- Lets the user set a needle meter's zero from outside with a screwdriver, by rocking a small lever behind the window.
- Datum: the window's outer face, on the screw's axis; depths count inward.
- Window: 3.6 mm hole. Window and the mask behind it are 1.8 mm thick together.
- Lever: 0.3 mm sheet, from 4.0 to 4.3 mm deep, pivoted 6.5 mm above the screw's axis. Its slot is 1.5 mm wide and runs from 4.75 to 8.25 mm below the pivot. It must rock at least 4° each way and is held by friction.
- The lever is part of the meter's 50 µA circuit, which the user's tool must not touch.
- The screw is fitted to the window first. Window and screw then go on together, with the lever out of sight.
- At most 4.5 mm may stand out from the window.
- Yearly need: 2,000.

Turning has to become a small sideways push, so the screw ends in an eccentric pin. The 1.2 mm pin sits 0.8 mm off the axis. On a 6.5 mm lever that gives 7.1° each way, or about 5.7° after the 0.15 mm play on each side of the slot.

The pin tapers to a 0.3 mm tip. It therefore finds the 1.5 mm slot even when it is 0.6 mm off to the side, as nobody can see it when the window goes on. Its full diameter spans the lever's thickness.

The 3.4 mm shank turns in the window's hole. A 7 mm head stays outside, 1.3 mm high with a 1 mm screwdriver slot, and a groove of 2.3 mm diameter takes an E-clip behind the mask, with 0.2 mm end play.

Acetal insulates the screwdriver from the meter's circuit and slides well on window and lever. The mould parts through the axis, with the screwdriver slot along its pull, so groove, slot and pin all release without slides.

The model, in build123d:

```python
"""Zero screw. The origin is on its axis, 10.5 mm inside the window's outer face; z points outward, to the user, and y up."""

from build123d import *

UP = (Align.CENTER, Align.CENTER, Align.MIN)
DOWN = (Align.CENTER, Align.CENTER, Align.MAX)
CUT = Mode.SUBTRACT
FOIL_T = 0.3
METER_D = 10.5
GLASS_T = 1.5
BASE_T = 1.5
ZERO_HEAD = 7
ZERO_HOLE = 3.6
ZERO_PIN = 1.2
ZERO_THROW = 0.8
MASK_Z = METER_D - GLASS_T - FOIL_T
CLIP_T, CLIP_Z = 0.6, MASK_Z - 0.8
RING_L = 14
FORMER = (13.5, 12, 0.7)
COIL_T = 0.5
COIL_Z = BASE_T - RING_L / 2
COIL_END = FORMER[1] / 2 + COIL_T
JEWEL_SEAT = 3.7
BRIDGE_Z = COIL_Z + COIL_END + JEWEL_SEAT
BRIDGE_T = 1.52
LEVER_Z = BRIDGE_Z + BRIDGE_T

with BuildPart() as screw:
    shank, foot = ZERO_HOLE / 2 - 0.1, LEVER_Z + FOIL_T + 0.5
    with BuildSketch(Plane.XZ):  # the groove takes an E-clip DIN 6799 2.3
        Polygon((0, foot), (shank, foot), (shank, CLIP_Z), (1.15, CLIP_Z), (1.15, CLIP_Z + CLIP_T + 0.15), (shank, CLIP_Z + CLIP_T + 0.15),
                (shank, METER_D), (ZERO_HEAD / 2, METER_D + 0.05), (ZERO_HEAD / 2, METER_D + 1.1), (0, METER_D + 1.3), align=None)
    revolve(axis=Axis.Z)
    with Locations((0, -ZERO_THROW, LEVER_Z - 0.2)):  # eccentric pin, pointed to find the lever's slot
        Cylinder(ZERO_PIN / 2, foot - LEVER_Z + 0.2, align=UP)
        Cone(0.15, ZERO_PIN / 2, 0.8, align=DOWN)
    with Locations((0, 0, METER_D + 0.6)):
        Box(ZERO_HEAD + 1, 1, 1, align=UP, mode=CUT)

result = screw.part
```
